Design the fixed shell of a 1U rack splice box; a drawer slides out of its front. Datum: centreline, front face of the ears y = 0 (rearward positive), underside z = 0.

- Ears lie against the sides at x = ±216.5, held by M5 screws at (y, z) = (27, 27) and (84, 17). Repeat these, mirrored about mid-depth, at the rear for a support.
- Drawer: 243 long, 429.6 wide, floor underside at z 1.61, side rims up to z 9. Stops under it, at x = ±201 and 5 wide, hang to z 0.3 and must land at y = 20. Its tail is then at y 41.5.
- Front panel, shut: back at y 1.21, top flange 6.5 deep with its underside at z 42.4. The bottom flange, from z 0.4 to 1.6, is as deep, and within x = ±195 it runs on to y 17. M6 closing screws at x = ±206, z 24.
- The drawer's rear wall reaches z 39.5 and leaves |x| above 198 free from z 14 up. Its front tabs, 11 wide at x = ±206, stand against the panel's back and reach z 14.5.

Open, the drawer weighs 17 N, centred at y -98, plus 20 N at y -201. It may be pulled with 100 N. Height limit 44; keep it light. Indoors; 4,000 a year, no large press tools.

The shell must guide a drawer that hangs almost wholly outside it, and stay light. I fold it from 1.21 mm DC01 with eight bends, turret punched and powder coated. There is no floor, only a 12 mm ledge each side, which saves about 0.9 kg.

An embossed pad 0.4 high on each ledge carries the drawer at z 1.61. Behind it a lance from the side wall stands 0.6 above the rim and holds the tail down. With 31 mm between pad edge and tail, the two lances take (17 x 108 + 20 x 212) / 31 = 196 N; that needs a test.

At the front each ledge widens to 20 mm, and the rear edge of this tongue, at y = 20, catches the stops.

The roof steps down 2 mm to pass under the panel's flange. Folded tabs hold M6 cage nuts in 9.5 mm square holes. The tabs stand at y 1.71 because the nuts' hooks project 0.5 and meet the panel. Clinch nuts take the M5 screws.

CAD program (CadQuery, mm):

```python
"""Housing."""

from math import radians, tan
import cadquery as cq

T = 1.21
CORNER_R = 2
HEIGHT = 43.6
BODY_W, DEPTH, ROOF_Y = 433, 243, 11.6
SIDE_X = BODY_W / 2
LEDGE_W, LEDGE_Y = 12, 7.3  # the drawer slides on two ledges
TONGUE_W, TONGUE_Y = 20, 20  # the wider front of each ledge stops the drawer
PAD_X, PAD_Y, PAD_W, PAD_L, PAD_H = 209, 12.5, 2, 4, 0.4  # embossed; the open drawer rests on it
LIP_W, LIP_FRONT, LIP_Y, LIP_DROP = 405, 1.8, 11, 2
LIP_ANGLE = 22  # a step shallow enough for the brake
LIP_RUN = LIP_DROP / tan(radians(LIP_ANGLE))
LOCK_W, LOCK_H, LOCK_RELIEF = 18.5, 17, 2
CAGE_HOLE, CAGE_HOOK = 9.5, 0.5  # square hole for an M6 cage nut
LOCK_X, LOCK_Y, LOCK_Z = 206, T + CAGE_HOOK, 24  # shut, the panel is flush with the ears
CHEEK_Z = 3.5
EAR_SCREWS = [(27, 27), (84, 17)]  # y, z
SIDE_NUTS = EAR_SCREWS + [(DEPTH - y, z) for y, z in EAR_SCREWS]  # the rear ones stay free, for a support or an earth lead
CLINCH_HOLE = 6.4
GUIDE_Y, GUIDE_W, GUIDE_L, GUIDE_Z = 46, 20, 5, 10.2  # a lance over each rim holds the open drawer down
SIDES = (-1, 1)
UPRIGHT = (True, True, False)


def both(points):
    """The points and their mirror images across x = 0."""
    return [(s * x, y) for x, y in points for s in SIDES]


def bent(section, *points, t=T):
    """Section of a bent sheet, from the corners of its middle line."""
    line = [cq.Vector(*p) for p in points]
    for path in (line, line[::-1]):  # up one face of the sheet, back down the other
        ways = [(b - a).normalized() for a, b in zip(path, path[1:])]
        skins = [cq.Vector(-w.y, w.x) * (t / 2) for w in ways]
        start = path[0] + skins[0]
        section = section.moveTo(start.x, start.y)
        for i, corner in enumerate(path[1:-1]):
            setback = 1.5 * t * tan(ways[i].getAngle(ways[i + 1]) / 2)
            a = corner - ways[i] * setback + skins[i]
            b = corner + ways[i + 1] * setback + skins[i + 1]
            section = section.lineTo(a.x, a.y).tangentArcPoint((b.x, b.y), relative=False)
        a, b = path[-1] + skins[-1], path[-1] - skins[-1]
        section = section.lineTo(a.x, a.y).lineTo(b.x, b.y)
    return section.close()


x, low, high = SIDE_X - T / 2, T / 2, HEIGHT - T / 2
lock_foot = LOCK_Z - LOCK_H / 2

housing = bent(
    cq.Workplane("XZ", origin=(0, ROOF_Y, 0)),
    (LEDGE_W - SIDE_X, low), (-x, low), (-x, high), (x, high), (x, low), (SIDE_X - LEDGE_W, low),
).extrude(ROOF_Y - DEPTH)

# the lip steps down under the panel's flange
lip = bent(
    cq.Workplane("YZ"),
    (ROOF_Y, high), (LIP_Y, high), (LIP_Y - LIP_RUN, high - LIP_DROP), (LIP_FRONT, high - LIP_DROP),
).extrude(LIP_W / 2, both=True)
housing = housing.union(lip)

for s in SIDES:
    lock = bent(
        cq.Workplane("XY", origin=(0, 0, lock_foot)),
        (s * x, ROOF_Y), (s * x, LOCK_Y + T / 2), (s * (SIDE_X - LOCK_W), LOCK_Y + T / 2),
    ).extrude(LOCK_H)
    cheek = cq.Workplane("XY", origin=(s * x, (ROOF_Y + LOCK_Y) / 2, CHEEK_Z)).box(
        T, ROOF_Y - LOCK_Y, lock_foot - LOCK_RELIEF - CHEEK_Z, centered=UPRIGHT
    )
    ledge = bent(
        cq.Workplane("XZ", origin=(0, LEDGE_Y, 0)),
        (s * (SIDE_X - LEDGE_W), low), (s * x, low), (s * x, CHEEK_Z),
    ).extrude(LEDGE_Y - ROOF_Y)
    window = cq.Workplane("XY", origin=(s * x, GUIDE_Y, GUIDE_Z)).box(T, GUIDE_W, GUIDE_L, centered=UPRIGHT)
    guide = cq.Workplane("XY", origin=(s * (x - GUIDE_L / 2), GUIDE_Y, GUIDE_Z)).box(GUIDE_L, GUIDE_W, T)
    tongue = cq.Workplane(
        "XY", origin=(s * (SIDE_X - (LEDGE_W + TONGUE_W) / 2), (LEDGE_Y + TONGUE_Y) / 2, 0)
    ).box(TONGUE_W - LEDGE_W, TONGUE_Y - LEDGE_Y, T, centered=UPRIGHT)
    housing = housing.union(lock).union(cheek).union(ledge).cut(window).union(guide).union(tongue)

pads = (
    cq.Workplane("XY")
    .pushPoints(both([(PAD_X, PAD_Y)]))
    .rect(PAD_W + 2 * PAD_H, PAD_L + 2 * PAD_H)
    .extrude(PAD_H, taper=45)
)
housing = housing.union(pads.translate((0, 0, T))).cut(pads)

housing = (
    housing.edges("|Y")
    .filter(lambda e: abs(abs(e.Center().x) - SIDE_X + LOCK_W) < 0.01)
    .fillet(CORNER_R)
)

cage_holes = (
    cq.Workplane("XZ")
    .pushPoints(both([(LOCK_X, LOCK_Z)]))
    .rect(CAGE_HOLE, CAGE_HOLE)
    .extrude(-ROOF_Y)
)
nut_holes = (
    cq.Workplane("YZ")
    .pushPoints(SIDE_NUTS)
    .circle(CLINCH_HOLE / 2)
    .extrude(SIDE_X, both=True)
)
result = housing.cut(cage_holes).cut(nut_holes)
```
